The crown of the splicer's wind cover is a bare plastic flat, and we want a badge on it. The cover is lifted all day with gloves on, and sleeves and ribbon drag across the top, so nothing may catch.

With the arc as origin and y to the rear, the flat has eight corners: (±23.7, −40.5), (±36.8, −18.1), (±36.8, 13.9) and (±26.4, 24.3) mm. The plastic is at least 3 thick, and at least 2 must remain under the badge. It carries no load. Expect rain, sun and cleaning wipes. 1,200 a year.

Nothing may catch, so the badge has to lie flush in a recess. That favours thin sheet: at 0.61 mm it leaves about 2.4 of the 3 mm of plastic.

The outline is an octagon that follows the shape of the flat, 62.6 wide and 56.1 deep. At least 2.4 mm of plastic stays round it as a rim to protect its edge. The corners have a 1 mm radius.

I choose 5052 aluminium, which is light and stands weather. It is laser-cut, because a stamping tool isn't worth buying for 1,200 flat pieces a year. Tumbling takes off the burrs. There are no holes, as the badge is bonded in.

The part in FreeCAD (millimetres):

```python
"""Badge."""

import FreeCAD as App
import Part
from FreeCAD import Vector

BADGE_T = 0.61
BADGE_PLAN = [(21.8, -34.4), (31.3, -18.6), (31.3, 13.3), (25.2, 21.7)]


def whole(half):
    """An outline from its right half."""
    return [*half, *((-x, y) for x, y in reversed(half))]


points = [Vector(x, y, 0) for x, y in whole(BADGE_PLAN)]
outline = Part.makePolygon([*points, points[0]])
plate = Part.Face(outline).extrude(Vector(0, 0, BADGE_T))
corners = [e for e in plate.Edges if e.BoundBox.ZLength > BADGE_T / 2]
result = plate.makeFillet(1, corners)

Part.show(result)
```
